Insulation between two windings of a charger transformer. The inner winding belongs to the battery side, which must stay safely insulated from the mains; the one outside it is on the mains side.

1. It goes on over the finished battery-side winding, 22.4 mm in diameter and 25.8 mm long, which fills the bobbin between its cheeks. The cheeks are 26.0 mm apart at this diameter.
2. The mains winding is then wound straight onto it under tension, so it must give a firm, round seat.
3. Supply is 125 V at most, rectified, and switched at 65 kHz. The battery-side wire has triple insulation of its own; this part adds a separate barrier, and no single flaw may open it.
4. The two windings must stay closely coupled, so space between them is to be kept small.
5. Indoor equipment, room air up to 40 °C, plus the transformer's own heat. 4,000 transformers are built a year.

Two demands pull against each other here: a sound barrier wants thickness, while close coupling wants the windings near each other, because flux leaks through the space between them.

I use polyester tape, wound on in several layers on the same bobbin as the coils. A pinhole in one layer is covered by the next, which a single thick sheet couldn't offer. The build-up is 0.3 mm, from 22.4 to 23.0 mm in diameter. The rectified mains it separates peaks at 125 x 1.41 = 177 V, with switching peaks on top.

The tape is 25.8 mm wide, as long as the winding beneath, so no turn of that winding is left bare. It clears each cheek by 0.1 mm and lies flat instead of curling up at the edges, which gives the next winding an even seat.

Round the tape's edge the path between the windings is short. There the triple insulation of the battery-side wire has to do the work.

CAD program (build123d, mm):

```python
"""Outer barrier tape."""

from build123d import *

TUBE_D = 15.2
CHEEK_T = 1.2
BOBBIN_L = 28.2
LAYERS = (TUBE_D / 2, 8.5, 8.7, 9.1, 9.4, 11.2, 11.5, 12.4, 12.7)  # radii; the secondary lies between the primary's halves
COIL_END = BOBBIN_L / 2 - CHEEK_T
k = 5
start = -COIL_END
end = COIL_END

with BuildPart() as coil:
    with BuildSketch(Plane.XY.offset(start)):
        Circle(LAYERS[k + 1])
        Circle(LAYERS[k], mode=Mode.SUBTRACT)
    extrude(amount=end - start)

result = coil.part
```
